- Rejected workpieces are pushed sideways off a conveyor belt; this part catches them and keeps three in line.
- Workpieces: plastic cups, 28 mm in diameter, 20 mm high. They may arrive up to 4 mm off centre.
- Datum: the upper outer edge of the conveyor's front rail, which is 20 mm wide and 20 mm high.
- The belt's top is 4 mm above the datum, and its edge 22 mm behind it. Cups must cross the rail without catching.
- The pusher's face stops 10 mm behind the datum.
- Fixing face: the rail's outer side, with a 6 mm T-slot centred 10 mm down, for M4 slot nuts.
- The base plate ends 115 mm in front of the rail.
- A pupil may lean on the outer end with 100 N.
- Yearly need: 100.

Cups must slide in and push each other along, so the tray is acetal, which is slippery and tough. It is milled from one block.

The floor reaches back over the whole rail and lies 3 mm above it, 1 mm below the belt: a cup steps down, never up. The pocket is 46 mm wide, which leaves 9 mm each side of a cup for the 4 mm error. It ends 82 mm out from the rail. With the 10 mm behind the datum that makes 92 mm, for three cups of 84 mm. Walls rise 12 mm above the floor.

An 84 mm wide flange, 8 mm thick, lies against the rail's side, with two 4.5 mm holes 70 mm apart, clear of the pocket. Beyond a 16 mm deep root the underside is cut away, leaving 7 mm of floor. There, 100 N at 70 mm gives about 10 MPa. Each screw is pulled with 430 N.

The model, in CadQuery:

```python
"""Tray. z = 0 lies on the front rail; the floor is just below the belt's top. Only its root is as deep as the rail."""

import cadquery as cq

SIDES = (-1, 1)
CLEAR = {3: 3.4, 4: 4.5, 5: 5.5, 6: 6.6, 8: 9.0}
SMALL = 20
TRAY_W, TRAY_WALL, TRAY_R, TRAY_RIM, TRAY_FLOOR, TRAY_UNDER = 54, 4, 4, 15, 3, 4
TRAY_OUT = 86  # it holds a batch of three samples in line, with 8 to spare at the end of the stroke
TRAY_FLANGE_L, TRAY_FLANGE_T, TRAY_ROOT, TRAY_ROOT_R, TRAY_PITCH = 84, 8, 16, 3.5, 70


# y = 0 is the front rail's outer face. The upper part reaches over the rail, the lower has the flange.
upper = (
    cq.Workplane("XY", origin=(0, -TRAY_OUT, 0))
    .box(TRAY_W, TRAY_OUT + SMALL, TRAY_RIM, centered=(True, False, False))
    .edges("|Z and <Y")
    .fillet(TRAY_R)
)

flange = cq.Workplane("XY", origin=(0, -TRAY_FLANGE_T, -SMALL)).box(
    TRAY_FLANGE_L, TRAY_FLANGE_T, SMALL, centered=(True, False, False)
)
lower = (
    cq.Workplane("XY", origin=(0, -TRAY_OUT, -SMALL))
    .box(TRAY_W, TRAY_OUT, SMALL, centered=(True, False, False))
    .edges("|Z and <Y")
    .fillet(TRAY_R)
    .union(flange)
    .edges("|Z")
    .edges(
        cq.selectors.BoxSelector(
            (-TRAY_W / 2 - 1, -TRAY_FLANGE_T - 1, -SMALL - 1),
            (TRAY_W / 2 + 1, -TRAY_FLANGE_T + 1, 1),
        )
    )
    .fillet(TRAY_ROOT_R)
)

under = cq.Workplane("XY", origin=(0, -TRAY_ROOT - TRAY_OUT, -TRAY_UNDER - SMALL)).box(
    TRAY_FLANGE_L, TRAY_OUT, SMALL, centered=(True, False, False)
)

tray_pocket = (
    cq.Workplane("XY", origin=(0, 0, TRAY_FLOOR))
    .box(TRAY_W - 2 * TRAY_WALL, 2 * (TRAY_OUT - TRAY_WALL), TRAY_RIM, centered=(True, True, False))
    .edges("|Z")
    .fillet(2 * TRAY_R)
)

bores = (
    cq.Workplane("XZ")
    .pushPoints([(s * TRAY_PITCH / 2, -SMALL / 2) for s in SIDES])
    .circle(CLEAR[4] / 2)
    .extrude(2 * TRAY_FLANGE_T)
)

tray = upper.union(lower).cut(under).cut(tray_pocket).cut(bores)

result = tray
```
